- Purpose: hold a chain's idler sprocket off a robot's side wall, and let it rise as the chain wears.
- Datum: height from the wheel axles, depth from the wall's inner face, sideways from the idler's axis.
- The wall is 2 mm steel sheet.
- The idler is clamped by an M8 screw against a flat face 33 mm from the wall. Its axis starts at height 51 and must reach 85. The idler, with screw and nut block assembled, is fitted from below.
- Nut block behind that face: 30 wide, 16 high, 20 deep, its middle 6 mm to one side of the axis. It slides with the screw.
- An M6 jack screw comes down into the block, 13 mm to the same side and 17 mm from the wall.
- A steel ledge closes the space above, underside at height 111.5.
- Load: up to 2.0 kN, mostly downward, 12.6 mm inboard of the face, when the chain is worn and one wheel has all the torque.
- Oil and damp. 400 a year.

The face must stand 33 mm off the wall, and the nut block needs free travel behind it. A channel with its open side to the wall gives both, and its two legs can be welded along their whole length. It is 3 mm S235, laser cut and bent, and is painted with the hull after welding, against the damp.

The channel is 50 mm wide and 110 mm long, and ends against the ledge above. Inside the legs there is 44 mm, of which 38 is flat between the bend radii, so the 30 mm block runs without riding up on a bend. At the wall the load puts 2.0 kN x 45.6 mm = 91 N m on the two legs, about 8 MPa. The slotted face takes 2.0 kN x 12.6 mm = 25 N m of twist, which is still to be tested. So is the wall: it is only 2 mm thick, and the 91 N m bends it out of its plane, which the 8 MPa doesn't cover.

The slot is 9 mm wide for the M8 screw and lies 6 mm off the channel's middle, which centres the block. It is open at the bottom, so the assembled idler slides in. The mouth widens to 11 mm over the first 3 mm to lead the screw. The closed end stops the axis at height 85.

The part in CadQuery (millimetres):

```python
"""Idler lug. The idler slides in from below with its screw and nut block.
Origin: the middle of the face that it is clamped to, 56.5 above the axles and 6 beside the idler's axis; y is up, z points to the wall."""

import cadquery as cq

TYRE_R = 150
SHEET = 2
HULL_W = 382
WALL_OUT = HULL_W / 2
CLEAR = {3: 3.4, 4: 4.5, 5: 5.5, 6: 6.6, 8: 9}  # clearance holes
IDLER_TOP = 85  # the end of its slot: two pitches of wear
LUG_OUT, LUG_T, LUG_W, LUG_H, LUG_SHIFT = 156, 3, 50, 110, 6
LEDGE_Z = 263.5


def block(width, bottom, radius):
    """A block from bottom up to the lug's full depth, with its two long lower edges rounded."""
    return (
        cq.Workplane("XY", origin=(0, 0, bottom))
        .box(width, LUG_H, deep - bottom, centered=(True, True, False))
        .edges("|Y and <Z")
        .fillet(radius)
    )


LUG_Y = LEDGE_Z - SHEET - TYRE_R - LUG_H / 2

deep, top, w = WALL_OUT - SHEET - LUG_OUT, IDLER_TOP - LUG_Y, CLEAR[8] / 2

slot = (
    cq.Workplane("XY", origin=(-LUG_SHIFT, 0, 0))
    .moveTo(-w - 1, -LUG_H / 2)
    .lineTo(w + 1, -LUG_H / 2)
    .lineTo(w, 3 - LUG_H / 2)
    .lineTo(w, top)
    .threePointArc((0, top + w), (-w, top))
    .lineTo(-w, 3 - LUG_H / 2)
    .close()
    .extrude(LUG_T)
)

lug = block(LUG_W, 0, 2 * LUG_T).cut(block(LUG_W - 2 * LUG_T, LUG_T, LUG_T)).cut(slot)

result = lug
```
